Four M3 cap screws hold a drone's propeller up against its motor. Their heads must not bear on the nylon hub, so they need a seat that does not creep.

The screws stand on a 23 mm circle, in sleeves of 3.2 mm bore and 6 mm outside whose lower ends are flush with the hub's core. The seat lies against that core at the bottom of a round well 31 mm across. The hub is two halves bonded along its middle, and a seat that helps to tie them is welcome. Two 2 mm glue vents, 2.5 mm from the axis, must stay open. A hard roll puts 8.6 N m on the hub. 400 a year.

One ring under all four heads beats four loose washers: there is less to drop into the well, and bonded to the core it bridges the joint between the halves.

It is 30 mm outside, 0.5 mm clear of the well all round, with an 8 mm hole in the middle that leaves both vents open. The screw holes are 3.4 mm on the 23 mm circle, with 1.8 mm of metal left outside them.

In a hard roll each screw takes about 8.6 N m / (4 × 8.1 mm) = 265 N. The load passes from the head straight through the 1.5 mm sheet into the sleeve's end, so the plate is squeezed and hardly bent.

Everything is flat, so it is laser-cut from 5052 aluminium and tumbled to take off the burr.

The model, in OpenSCAD:

```openscad
// Clamp plate. Bonded under the core. The screws clamp it and the four sleeves to the bell, so that no plastic lies under their heads.

$fn = 96;

eps = 0.01;
clear_3 = 3.4;  // holes for screws
prop_pcd = 23;
clamp_plate = [8, 30, 1.5];

// Round holes on a pitch circle.
module circle_of(pcd, d, count = 4, start = 45) {
    for (k = [0 : count - 1])
        rotate(start + 360 * k / count)
            translate([pcd / 2, 0])
                circle(d = d);
}

module ring(inside, outside, height) {
    difference() {
        cylinder(d = outside, h = height);
        translate([0, 0, -eps])
            cylinder(d = inside, h = height + 2 * eps);
    }
}

difference() {
    ring(clamp_plate[0], clamp_plate[1], clamp_plate[2]);
    translate([0, 0, -eps])
        linear_extrude(clamp_plate[2] + 2 * eps)
            circle_of(prop_pcd, clear_3);
}
```
